A serving robot holds its pan on two fixed arms. Each arm has a steel core that runs out sideways from the body, then turns 90 degrees forward. This part is the sideways piece, and one design must serve both arms.

Distances are from the robot's centre plane. It lies on a 25 mm wide steel beam and is held down by M8 bolts at 76 and 138. Two 6 mm dowels stand 3 mm out of the beam at 58 and 156. The forward piece is 25 x 3 square tube with its axis at 322; a 4 mm plate is welded into the corner between them. On the way out it passes a sleeve of 82 mm inside diameter, centred 36.5 above the beam's top.

The pan twists it with 28 N m all the time, and with 126 N m when a child leans on one corner. Build quantity is 240 a year.

Twist is the main load, so a closed section is right: 25 x 3 square tube in S235, the same as the forward piece, so the mitre matches. At 126 N m the shear is 126,000 / (2 x 484 x 3) = 43 MPa. The pan's steady 28 N m winds up the free 184 mm by about 0.002 rad, under 1 mm at the pan.

It is sawn 269 mm long on its axis, with a 45 degree mitre set back for the 4 mm plate. The 12 mm holes take sleeves, welded in flush, so that the M8 bolts can't squeeze the tube.

The dowel seats are cut after the core is welded, since welding would move them. The inner one is a 6.1 mm hole with a small countersink to find the dowel. The outer one is a slot, 9 x 6.1, which only points the arm and forgives error along its length. Both go through top and bottom, so the tube turns over for the other arm.

CAD program (CadQuery, mm):

```python
"""Shoulder tube. x runs outward along its axis from its inner end, which lies 50 from the robot's centre plane; y points back. It is turned over for the other arm."""

import math
import cadquery as cq

TUBE, CORE_WALL = 25, 3  # square tube EN 10219; the pan's weight twists beam and arm cores
TUBE_CORNER = 2  # its outside radius, in walls; the standard allows 1.6 to 2.4
ARM_X = 322
CORE_FROM = 50
CORE_BOLTS_X, CORE_DOWELS_X = (76, 138), (58, 156)
DOWEL_D = 6
DOWEL_PLAY = 0.1
DOWEL_SLOT, DOWEL_LEAD = 9, 0.5  # the outer dowel only points the arm, and has a slot; the inner one's hole is countersunk
STEEL_T = 4
BOLT_SLEEVE = (12, 1.5)  # diameter and wall; welded flush into a tube wherever a screw would squeeze it
KNEE_CUT = STEEL_T / math.sqrt(2)
LENGTH = ARM_X - CORE_FROM - KNEE_CUT
ARM_DOWELS = [x - CORE_FROM for x in CORE_DOWELS_X]


def square_bar(size, corner, length):
    section = cq.Sketch().rect(size, size).vertices().fillet(corner)
    return cq.Workplane("YZ").placeSketch(section).extrude(length)


def tube(wall, length, holes, mitre):
    """A length of square tube along x from 0, mitred about z at its far end, with holes along z."""
    half = TUBE / 2
    slant = half * math.tan(math.radians(mitre))
    outline = (
        cq.Workplane("XY")
        .polyline([(0, -half), (length + slant, -half), (length - slant, half), (0, half)])
        .close()
        .extrude(TUBE, both=True)
    )
    piece = (
        square_bar(TUBE, TUBE_CORNER * wall, length + TUBE)
        .cut(square_bar(TUBE - 2 * wall, (TUBE_CORNER - 1) * wall, length + TUBE))
        .intersect(outline)
    )
    for x, d in holes:
        piece = piece.cut(cq.Workplane("XY").center(x, 0).circle(d / 2).extrude(TUBE, both=True))
    return piece


dowel_hole = DOWEL_D + DOWEL_PLAY
piece = tube(CORE_WALL, LENGTH, [(x - CORE_FROM, BOLT_SLEEVE[0]) for x in CORE_BOLTS_X], -45)
for side in (">Z", "<Z"):
    piece = (
        piece.faces(side)
        .workplane(origin=(ARM_DOWELS[0], 0, 0))
        .cskHole(dowel_hole, dowel_hole + 2 * DOWEL_LEAD, 90, depth=TUBE / 2)
    )

dowel_slot = (
    cq.Workplane("XY")
    .center(ARM_DOWELS[1], 0)
    .slot2D(DOWEL_SLOT, dowel_hole)
    .extrude(TUBE, both=True)
)

result = piece.cut(dowel_slot)
```
